A 250 mm plastic handwheel turns a steel screw with up to 16 N m, and its brittle plastic can't bear on the screw directly. A metal core is wanted, around which the wheel is moulded, 2,000 a year.

The screw ends in a square, 15.9 mm across flats and 24 mm long, with its corners turned to 21.5 mm diameter. The square rises from a shoulder of that diameter, and above it is an M12 thread. A 24 mm washer and a nut must clamp the core hard against the shoulder. The plastic hub is 46 mm in diameter at its foot. Steam drifts past whenever the lid is opened.

The core has two torques to pass on: from plastic to metal over a large surface, and from metal to screw over a small one.

Outside it is a 30 mm cylinder, knurled so that the plastic locks onto it, with 8 mm of plastic left round it at the hub's foot. Inside is a 16 mm square. The bore is first drilled to 16.5 mm, so the broach cuts only the corners. Each flat then bears on two strips about 5 mm wide, one for each direction of turning, and 16 N m gives roughly 7 MPa on the loaded ones. At the corners 3.7 mm of wall remains.

The length is 27 mm, 3 mm more than the square, so the nut clamps the core and not the end of the square. The washer is narrower than the core, so it doesn't press on the plastic.

Free-cutting steel 11SMnPb30 suits turning, knurling and broaching at such low stress. Zinc plating protects it from the steam.

CAD program (CadQuery, mm):

```python
"""Hub insert. Knurled outside."""

import cadquery as cq

SQUARE = 16
INSERT_D, INSERT_L, INSERT_BORE = 30, 27, 16.5

result = (
    cq.Workplane("XY")
    .circle(INSERT_D / 2)
    .circle(INSERT_BORE / 2)
    .extrude(INSERT_L)
    .cut(cq.Workplane("XY").rect(SQUARE, SQUARE).extrude(INSERT_L))
)
```
